On the yellow phase of a 145 kV breaker, a part between the interrupter's porcelain and its cap must carry 3150 A from the fixed contact out to the line, and 300 are needed a year. About the pole's axis, the flanges above and below are 580 mm across with six M20 bolts on 520 mm, two of them square to the line's direction, and two 10 mm dowels on the same circle, in line with it; O-rings of 325 x 5.7 mm seal both faces, the porcelain's bore is 310 mm, and below hangs the contact's 260 mm foot on six M10 screws on 220 mm, with three M6 screws for a drying-agent holder midway between them above. The line's NEMA four-hole pad (14.3 mm at 44.45 mm) is centred 350 mm behind the axis and pulls with 1250 N, gas at 0.5 MPa must reach the cap, and the breaker stands outdoors.

One flat piece can be flange, seal face and conductor at once, so no bolted joint lies between contact foot and line pad. I mill it from 20 mm 6061-T6 plate, which conducts well and is sound enough to seal gas.

The disc is 580 mm across, and a tongue 150 mm wide runs out to 395 mm. Its section is 150 x 20 = 3000 mm², or 1.05 A/mm² ahead of the holes.

A recess 3 mm deep centres the contact's foot, and the dowels set the plate to the porcelain's flange, so the fixed contact meets the moving one. An O-ring groove in each face squeezes its ring by a quarter. Six 16 mm holes on 285 mm let the gas up into the cap. They lie outside the foot and inside the porcelain's bore.

The outer edges are rounded to 3 mm, since sharp ones would raise the field at line voltage.

CAD program (CadQuery, mm):

```python
"""Yellow terminal."""

from math import sqrt
import cadquery as cq

CLEAR = {4: 4.5, 5: 5.5, 6: 6.6, 8: 9, 10: 11, 12: 13.5, 16: 17.5, 20: 22, 24: 26}  # clearance holes
PILOT = 3
FLANGE_D = 580
FLANGE_PCD = 520
FLANGE_BOLTS = 6
TERMINAL_T = 20
TERMINAL_EDGE = 3
PAD_W, PAD_REACH, NEMA_PITCH, NEMA_HOLE = 150, 395, 44.45, 14.3  # NEMA four-hole pad at the back
PAD_Y = PAD_REACH - 45
DOWEL_D = 10
DOWEL_L = 20
HOUSING_RING = (325, 5.7)
SUPPORT_FOOT = 260
SUPPORT_PCD = 220
SIEVE_PORT = 16
SIEVE_PORT_PCD = 285


def bolt_circle(pcd, count=FLANGE_BOLTS, start=0):
    return cq.Workplane("XY").polarArray(pcd / 2, start, 360, count)


def groove_size(cord):
    """Width and depth of an O-ring's groove, for a squeeze of a quarter."""
    return round(1.36 * cord, 1), 0.75 * cord


def seal_groove(ring, z, into):
    """The groove of an O-ring in a face; the ring lies against its outer wall."""
    bore, cord = ring
    width, depth = groove_size(cord)
    outer = bore / 2 + cord
    return cq.Workplane("XY", origin=(0, 0, z)).circle(outer).circle(outer - width).extrude(into * depth)


def terminal_plan():
    half, radius = PAD_W / 2, FLANGE_D / 2
    neck = sqrt(radius**2 - half**2)
    return (
        cq.Workplane("XY")
        .moveTo(half, neck)
        .lineTo(half, PAD_REACH)
        .lineTo(-half, PAD_REACH)
        .lineTo(-half, neck)
        .threePointArc((0, -radius), (half, neck))
        .close()
    )


def terminal_plate():
    """The face on the porcelain lies on z = 0; the contact's support is centred in its recess."""
    return (
        terminal_plan()
        .extrude(TERMINAL_T)
        .edges("|Z")
        .fillet(15)
        .faces("|Z")
        .edges()
        .fillet(TERMINAL_EDGE)
        .cut(seal_groove(HOUSING_RING, 0, 1))
        .cut(cq.Workplane("XY").circle(SUPPORT_FOOT / 2).extrude(PILOT))
        .cut(bolt_circle(FLANGE_PCD, 2, 90).circle(DOWEL_D / 2).extrude(DOWEL_L / 2))
        .cut(bolt_circle(FLANGE_PCD).circle(CLEAR[20] / 2).extrude(TERMINAL_T))
        .cut(
            cq.Workplane("XY", origin=(0, PAD_Y, 0))
            .rarray(NEMA_PITCH, NEMA_PITCH, 2, 2)
            .circle(NEMA_HOLE / 2)
            .extrude(TERMINAL_T)
        )  # NEMA CC 1 four-hole pad
    )


result = (
    terminal_plate()
    .cut(seal_groove(HOUSING_RING, TERMINAL_T, -1))
    .cut(bolt_circle(SUPPORT_PCD).circle(10 / 2).extrude(TERMINAL_T))
    .cut(bolt_circle(SUPPORT_PCD, 3, 30).circle(6 / 2).extrude(TERMINAL_T))
    .cut(bolt_circle(SIEVE_PORT_PCD, start=30).circle(SIEVE_PORT / 2).extrude(TERMINAL_T))  # gas reaches the sieve
)
```
